Background: a robot's fingertip has a stiff core inside a soft rubber tip. The core turns on the finger's last joint and follows the joint before it through two crossed cords. Datum: joint axis; x to the tip, z to the palm side.
- Fork gap 11.5 mm, ear radius 4.9; 3 mm steel pin, on which the core turns.
- Range 0 to 90 degrees. A shoulder of the fork, 0.25 mm behind the axis and from z = -5.7 to -6.8, stops the core about 4 degrees past straight.
- The cords are 0.8 mm thick and come from a groove of 4.9 mm radius on the other joint, 25 mm behind this one; the ratio must be 1:1. They end here, and up to 3 mm of slack must come out of each after assembly.
- Load: 8 N on the pad, at x = 22.
- The rubber tip is drawn on from the front and ends at x = 27. A nail on the back is held by an M2 screw at x = 14.
- A ring magnet, 7 × 5 × 1 mm with a flat 3.2 mm from its centre, faces two Hall sensors in the fork on one side (+y).
- Yearly need: 80.

A 1:1 ratio needs equal grooves, so the hub's groove also has a 4.9 mm radius. The load then puts 8 × 22/5.3 = 33 N on a cord, which knots in acetal can hold. Acetal also runs on the steel pin without a bush.

The hub is 11.3 mm wide, for 0.1 play each side, with a 3.03 hole. On the back its groove runs out at 70 degrees from the tip's axis, into a 1.8 mm cross hole that leads up to the slack pocket. Both cords pass through it side by side, which takes 1.6 mm: the back cord goes in, and the palm-side cord comes out and is knotted.

On the palm side the groove runs on to 22 degrees, so that the ratio is held to full curl. The palm-side cord leaves the hub at 115 degrees from the tip's axis when the finger is straight, and at 25 when fully curled. From a groove that ended at 70 it would lift off past about 45 degrees of curl and pull over the hole's edge, 6 mm from the axis; at 90 it would be about 0.6 mm slack, and the tip would give some 5 degrees under load. The longer groove opens into the pocket and leaves no rim there for the back cord's knot. So that cord comes out through a 1 mm hole of its own at x = 6.7, and its knot lies under the rubber.

Slack is taken out by an M2.5 set screw from one side, which pushes both cords into a pocket 2.6 wide and 5.2 high. It sits at x = 5.7. Its rim reaches back to 4.45, behind the ear, so it goes in before the core is fitted; its 1.3 mm socket just clears the ear, so a key can reach it once the rubber's edge is pushed forward.

In front, a tapering post carries the rubber: 11.3 wide at the hub, 7.7 at its end at x = 22. A heel on the back forms the stop. The core is milled on its side. The cross holes follow in a jig, and so does the groove's last stretch on the palm side, with a 1 mm end mill.

CAD program (build123d, mm):

```python
"""Distal core. Its set screw's socket just clears the fork's ear, so the crossed cords are tightened on the finished finger."""

import functools
import math
from types import SimpleNamespace
from build123d import *

MIDDLE_L = 25
FINGER_RANGE = dict(spread=(-20, 20), knuckle=(-15, 90), curl=(0, 90))
THUMB_RANGE = dict(roll=(-60, 60), lift=(-17, 70), tilt=(-12, 12), bend=(-40, 40), tip=(-15, 90))
PIN_D = 3
RUN = 0.03
SIDE_PLAY = 0.1
MAGNET_D = 7
MAGNET_FLAT = 3.2
MAGNET_T = 1
MAGNET_BOSS_D = 4.8
MAGNET_GRIP = -0.08
HALL_L = 2.9
HALL_R, HALL_TURNS = 3.6, (45, -45)  # two stand on the crest of a ring's field; the angle is the arc tangent of their readings, so gap and warmth cancel
MAGNET_SUNK = 0.3
KNOT_HOLE_D = 1.8  # both cords pass it side by side
CORD_HOLE_D = 1
FORK_GAP = 11.5
HUB_W = FORK_GAP - 2 * SIDE_PLAY
HUB_EDGE_R = 0.7
GROOVE_R = 4.9
STOP_GAP = 0.25  # from the axis to each shoulder of a straight joint
SKIN_BACK_T = 1.6
GROOVE_CUTTER_D, GROOVE_ENDS = 12, 70  # the groove runs out at this angle to the tip's axis
PALM_GROOVE, PALM_GROOVE_R = (2, 5.7, 1.8), 0.6  # from x to x, and down to this height: on the palm side it takes the groove on to 22 degrees, as the cord leaves a fully curled tip at 25
BACK_CORD_AT = (6.7, 0, 1.5)  # from the pocket the back's cord goes up here, to its knot
TIP_SET_SCREW, TIP_SLACK_W, TIP_SLACK_L = (2.5, 5), 2.6, 5.2  # the screw draws the crossed cords aside into a pocket, and so takes up to 3 out of each
FINGER_TIP = SimpleNamespace(
    hub_r=5.4, hub_w=HUB_W, groove_r=GROOVE_R, groove_w=2.4, heel=(STOP_GAP, -6.8), back=-5.6, knot_x=5.7, screw_x=14, range=FINGER_RANGE["curl"],
    post=[(5.5, 5.65, 3.7), (22, 3.8, 1)],  # x, half width, top
    rows=[(5.5, 8.4, 6, 4.8), (8, 8.3, 7, 5.4), (12, 7.8, 7.1, 5.4), (16, 7.3, 6.7, 5.1), (20, 6.7, 5.9, 4.7), (22.6, 6.2, 5, 4.4), (24.8, 5.5, 3.6, 4), (26.3, 4.6, 1.2, 3.4), (27, 2.8, -2, 2.1)],  # x, half width, top, corner
    nail=[(5.7, 6.8, 1), (12, 6.8, 30), (27.5, 4.6, 3.8)])
THUMB_TIP = SimpleNamespace(
    hub_r=5.2, hub_w=14.8, groove_r=4.3, groove_w=2.4, heel=(1.9, -7.2), back=-7, knot_x=4.3, screw_x=15, range=THUMB_RANGE["tip"],
    post=[(5.8, 7.4, 4), (25.5, 6, 2)],
    rows=[(5.8, 10.5, 6.6, 6), (8.5, 10.7, 8.2, 7.6), (13, 10.5, 8.5, 8), (19, 10.1, 8.2, 7.9), (24, 9.6, 7.4, 7.6), (27.5, 8.6, 6, 7), (30.2, 6.8, 3.8, 5.6), (31.8, 4.6, 1, 3.8), (32.5, 2.4, -2.4, 1.9)],
    nail=[(6.5, 9.8, 1), (19, 9.8, 30), (32.2, 8.6, 8.2)])
ADD, CUT, KEEP = Mode.ADD, Mode.SUBTRACT, Mode.INTERSECT
FAR = 150


def polar(r, angle):
    return r * math.cos(math.radians(angle)), r * math.sin(math.radians(angle))


def outline(points):
    """A face through corners (x, y) or (x, y, radius)."""
    corners, edges, ends = [Vector(p[0], p[1]) for p in points], [], []
    for k, (point, corner) in enumerate(zip(points, corners)):
        radius = point[2] if len(point) > 2 else 0
        back, on = (corners[k - 1] - corner).normalized(), (corners[(k + 1) % len(corners)] - corner).normalized()
        half = math.radians(back.get_angle(on)) / 2
        ends.append((corner + back * (radius / math.tan(half)), corner + on * (radius / math.tan(half))))
        edges.append([Edge.make_three_point_arc(ends[k][0], corner + (back + on).normalized() * (radius / math.sin(half) - radius), ends[k][1])] if radius else [])
    for k, (_, start) in enumerate(ends):
        stop = ends[(k + 1) % len(ends)][0]
        if (stop - start).length > 1e-4:
            edges[k].append(Edge.make_line(start, stop))
    face = Face(Wire([edge for pair in edges for edge in pair]))
    return face if face.normal_at().Z > 0 else -face


def disc(x, y, radius):
    return Face(Wire.make_circle(radius, Plane((x, y, 0))))


def rect(x0, x1, y0, y1, radius=0):
    return outline([(x0, y0, radius), (x1, y0, radius), (x1, y1, radius), (x0, y1, radius)])


def slot(start, end, width):
    """A slot between two centres."""
    run = Vector(*end[:2]) - Vector(*start[:2])
    return Pos(*start[:2]) * Rot(0, 0, math.degrees(math.atan2(run.Y, run.X))) * rect(-width / 2, run.length + width / 2, -width / 2, width / 2, width / 2)


def both_sides(half):
    """The corners of an outline that is symmetric about its x axis."""
    return [*half, *[(p[0], -p[1], *p[2:]) for p in reversed(half)]]


def plan(face, z0, z1, mode=CUT):
    """Extrudes a sketch in x, y between two heights."""
    extrude(Pos(0, 0, z0) * face, amount=z1 - z0, dir=(0, 0, 1), mode=mode)


def side(face, y0, y1, mode=CUT):
    """Extrudes a sketch in x, z across the piece."""
    extrude(Pos(0, y0, 0) * (Plane.XZ * face), amount=y1 - y0, dir=(0, 1, 0), mode=mode)


def bore(at, way, d, depth, mode=CUT):
    add(Solid.make_cylinder(d / 2, depth, Plane(origin=tuple(at)[:3], z_dir=way)), mode=mode)


X, Y, Z = Vector(1, 0, 0), Vector(0, 1, 0), Vector(0, 0, 1)


def point(frame, x=0, y=0, z=0):
    return (frame * Pos(x, y, z)).position


def hall_spots(axis_x, bearing):
    """A joint's two sensors in a sketch, on either side of that bearing from its axis; each has its length along y."""
    return [Pos(axis_x, 0) * Rot(0, 0, bearing + turn) * Pos(HALL_R, 0) for turn in HALL_TURNS]


def hall_ends(axis_x, bearing, out):
    """The ends of the two carriers that lie apart (1) or together (-1)."""
    return [tuple(point(spot, 0, out * math.copysign(HALL_L / 2, turn)))[:2] for spot, turn in zip(hall_spots(axis_x, bearing), HALL_TURNS)]


def encoder(way, face, axis_x, bearing, lead, outer_end=None):
    """Two sensors in the inner face of a fork. Their lead starts between them, or at the outer end of one."""
    start = (axis_x + polar(HALL_R, bearing)[0], 0) if outer_end is None else hall_ends(axis_x, bearing, 1)[outer_end]
    return SimpleNamespace(way=way, face=face, axis_x=axis_x, bearing=bearing, lead=[start, *lead], between=outer_end is None)


TIP_ENCODER = encoder(Y, FORK_GAP / 2, MIDDLE_L, 180, [(MIDDLE_L - FINGER_TIP.hub_r - 0.6, 0)])


def magnet_outline(play=0):
    return disc(0, 0, (MAGNET_D + play) / 2) & rect(-MAGNET_FLAT - play / 2, FAR, -FAR, FAR)


def magnet_place(at, outward, bearing, limits=(0, 0), first=X):
    """A ring magnet under a face. In the middle of the joint's range its neutral line lies on the sensors' bearing, and its flat away from them."""
    cos, sin = polar(1, bearing + sum(limits) / 2)
    return Plane(origin=Vector(at) - outward * MAGNET_SUNK, x_dir=first * cos + (Y if outward.Z else Z) * sin, z_dir=-outward).location


def magnet_seat(place, play):
    """A groove with a flat; its boss carries the pin's hole out to the face."""
    groove = magnet_outline(play) - magnet_outline(MAGNET_BOSS_D - MAGNET_D)
    extrude(place * Pos(0, 0, -MAGNET_SUNK) * groove, amount=MAGNET_SUNK + MAGNET_T, dir=Plane(place).z_dir, mode=CUT)


def tip_magnet(tip):
    return magnet_place((0, tip.hub_w / 2, 0), Y, TIP_ENCODER.bearing, [-angle for angle in tip.range])


@functools.cache
def tip_post(finger):
    """What the rubber tip is drawn over."""
    tip = FINGER_TIP if finger else THUMB_TIP
    (x0, w0, z0), (x1, w1, z1) = tip.post
    floor = tip.back + SKIN_BACK_T
    with BuildPart() as post:
        side(outline([(x0, floor), (x1, floor, 1.5), (x1, z1, 2.5), (x0, z0)]), -w0, w0, ADD)
        plan(outline(both_sides([(x0 - 1, w0), (x0 + 3, w0), (x1 + 0.5, w1)])), -FAR, FAR, KEEP)
    return post.part


def tip_core(tip):
    """Grooved hub, stop heel and post. Where the groove runs out on the back, one cord goes into the cross hole, and the other comes out of it and is knotted."""
    x0, _, top = tip.post[0]
    half, cutter = tip.hub_w / 2, GROOVE_CUTTER_D / 2
    path = tip.groove_r + cutter
    with BuildPart() as core:
        revolve(outline([(0, -half), (-tip.hub_r, -half, HUB_EDGE_R), (-tip.hub_r, half, HUB_EDGE_R), (0, half)]), Axis.Y)
        side(outline([(0, 0), (0, top), (x0, top), (x0, tip.heel[1], 1), tip.heel]), -half, half, ADD)
        add(tip_post(tip is FINGER_TIP))
        free = outline([(0, 0), polar(4 * path, GROOVE_ENDS), (-FAR, FAR), (-FAR, -FAR), polar(4 * path, -GROOVE_ENDS)])
        side(free - disc(0, 0, tip.groove_r), -tip.groove_w / 2, tip.groove_w / 2)
        for angle in (GROOVE_ENDS, -GROOVE_ENDS):
            side(disc(*polar(path, angle), cutter), -tip.groove_w / 2, tip.groove_w / 2)
        bore((0, -half, 0), Y, PIN_D + RUN, tip.hub_w)
        magnet_seat(tip_magnet(tip), MAGNET_GRIP)
        bore((tip.knot_x, 0, -FAR), Z, KNOT_HOLE_D, FAR)  # from the back, as far as the set screw
        bore((tip.screw_x, 0, tip.back), Z, 2, 3 * tip.hub_r)
    return core.part


x, reach = FINGER_TIP.knot_x, (TIP_SLACK_L - TIP_SLACK_W) / 2
with BuildPart() as core:
    add(tip_core(FINGER_TIP))
    with BuildPart(mode=CUT):  # the groove's last stretch on the palm side
        (start, end, low), wide = PALM_GROOVE, FINGER_TIP.groove_w / 2
        plan(outline(both_sides([(start, wide), (end, wide, PALM_GROOVE_R)])), low, FAR, ADD)
        side(disc(0, 0, GROOVE_R), -FAR, FAR)
    bore(BACK_CORD_AT, Z, CORD_HOLE_D, FAR)
    side(slot((x, -reach), (x, reach), TIP_SLACK_W), -FAR, 0)
    bore((x, 0, 0), Y, TIP_SET_SCREW[0], HUB_W)

result = core.part
```
